Fixed steel pins carry the gears of a small servo, and their ends need accurate seats in a glass-filled nylon case. One bush design should serve all three places.

- Case holes: Ø2.58 ±0.035, as moulded. Two are 1.35 mm deep and the third is 1.3 mm deep. Each has a floor that the bush can rest on.
- Pins: Ø1.392 in the 1.3 mm hole and in one of the deeper ones, Ø1.385 in the other deeper one. They slide in by hand at assembly and should have no more than 0.02 mm of play.
- A gear's end face runs 0.20 mm from the mouth of the two deeper holes and 0.25 mm from that of the third. It must rub on the bush, not on the nylon, with about 0.05 mm of end play.
- Load: up to about 100 N sideways when the servo stalls. Greased.
- 60,000 a year.

The length comes straight from the holes: 1.5 mm stands 0.15 mm out of the two deeper ones and 0.20 mm out of the third, and leaves the gear 0.05 mm of end play in each case. So one part fits everywhere.

I turn it from free-cutting brass, which machines cleanly and lets the bore be sized to Ø1.40 mm. That gives 0.008 mm of play on the larger pins and 0.015 mm on the smaller one. The outside is turned to Ø2.6 mm and given a straight knurl, Ø2.65 mm over the crests; it is drawn as a plain cylinder, with the knurl called out in a note. Left plain, it would be 0.02 mm tight in a nominal hole, but 0.015 mm loose in the largest, Ø2.615 mm. The knurl still bites by 0.035 mm there. In the smallest hole, Ø2.545 mm, it bites by 0.105 mm, and the nylon gives way to the crests.

All four edges have 0.15 mm chamfers. They start the bush in its hole and the pin in the bush, and since both ends are alike it can't go in the wrong way round. A flat ring from Ø1.7 to Ø2.3 mm is left for the gear to rub on.

The model, in FreeCAD:

```python
"""Pin bush. Alike at both ends."""

import FreeCAD as App
import Part
from FreeCAD import Vector

PIN_BORE = 1.4  # the sized bores of gears and bushes
BUSH_D = 2.6
BUSH_LENGTH = 1.5
BUSH_CHAMFER = 0.15

# Straight knurl outside, 2.65 over its crests, to grip in the largest moulded hole too; drawn plain
bush = Part.makeCylinder(BUSH_D / 2, BUSH_LENGTH)
bush = bush.cut(Part.makeCylinder(PIN_BORE / 2, BUSH_LENGTH))
bush = bush.makeChamfer(BUSH_CHAMFER, [e for e in bush.Edges if isinstance(e.Curve, Part.Circle)])

result = bush
Part.show(result)
```
